We need a combined axle and spring for a small pressure roller under a deck plate. There are five to a machine, 300 a year.

The plate's underside is z = 0, and the roller's centre is x = 0, y = 0. The roller is 15 mm across and 5 wide, with a 1.6 mm bore along y, and its axis must lie at z = -2 in work. A slot in the plate keeps it from sliding along the axle. It should press up against a rubber wheel with about 4 N and give way when a 0.3 mm card passes. The plate has one M3 thread from below at x = 3, y = -38, with a 7 mm washer under the screw's head. Dry air, no adjustment after assembly, and millions of small deflections.

One piece of 1.5 mm stainless spring wire can be hook, spring and axle. Its end bends round the M3 screw in a half circle of 3 mm radius and runs on for 5 mm as a tail. Clamped under the washer, hook and tail keep the arm from swinging.

Against the plate the wire's centre would be at -0.75. Two kinks of 20 degrees lower it by 1.25 to the roller's axis. From there it runs straight, 11 mm past the roller's centre.

It is drawn as it sits under load. Free, the outer kink is bent 2.5 degrees further, which lifts the roller by 1.25 mm. With 36 mm free, the stiffness is 3 x 47,000 / 36³ = 3 N/mm, so the nip gets about 3.8 N and a card adds 0.9. The stress at rest is about 3.8 x 36 / 0.33 = 415 MPa, moderate for spring wire.

The model, in CadQuery:

```python
"""Idler wire. Axle and spring of an idler; the origin is where the hook begins."""

import math
import cadquery as cq

DECK_Z = 222
DECK_T, PAD_T = 4, 1
PAPER_Z = DECK_Z + PAD_T
UNDER_DECK = DECK_Z - DECK_T
NIP_Z = PAPER_Z + 0.5
IDLER_D = 15
WIRE_D = 1.5
WIRE_L = 49
WIRE_EYE = 3
WIRE_TAIL = 5
WIRE_NECK = 6
WIRE_KINK = 20
IDLER_Z = NIP_Z - IDLER_D / 2
WIRE_Z = UNDER_DECK - WIRE_D / 2
WIRE_DROP = WIRE_Z - IDLER_Z

knee = WIRE_NECK + WIRE_DROP / math.tan(math.radians(WIRE_KINK))
arm = cq.Wire.makePolygon(
    [
        cq.Vector(0, WIRE_L, -WIRE_DROP),
        cq.Vector(0, knee, -WIRE_DROP),
        cq.Vector(0, WIRE_NECK, 0),
        cq.Vector(0, 0, 0),
    ]
).fillet(WIRE_EYE)
hook = [
    cq.Edge.makeThreePointArc(
        cq.Vector(0, 0, 0),
        cq.Vector(WIRE_EYE, -WIRE_EYE, 0),
        cq.Vector(2 * WIRE_EYE, 0, 0),
    ),
    cq.Edge.makeLine(
        cq.Vector(2 * WIRE_EYE, 0, 0),
        cq.Vector(2 * WIRE_EYE, WIRE_TAIL, 0),
    ),
]
wire = (
    cq.Workplane("XZ", origin=(0, WIRE_L, -WIRE_DROP))
    .circle(WIRE_D / 2)
    .sweep(cq.Wire.assembleEdges(arm.Edges() + hook))
)

result = wire
```
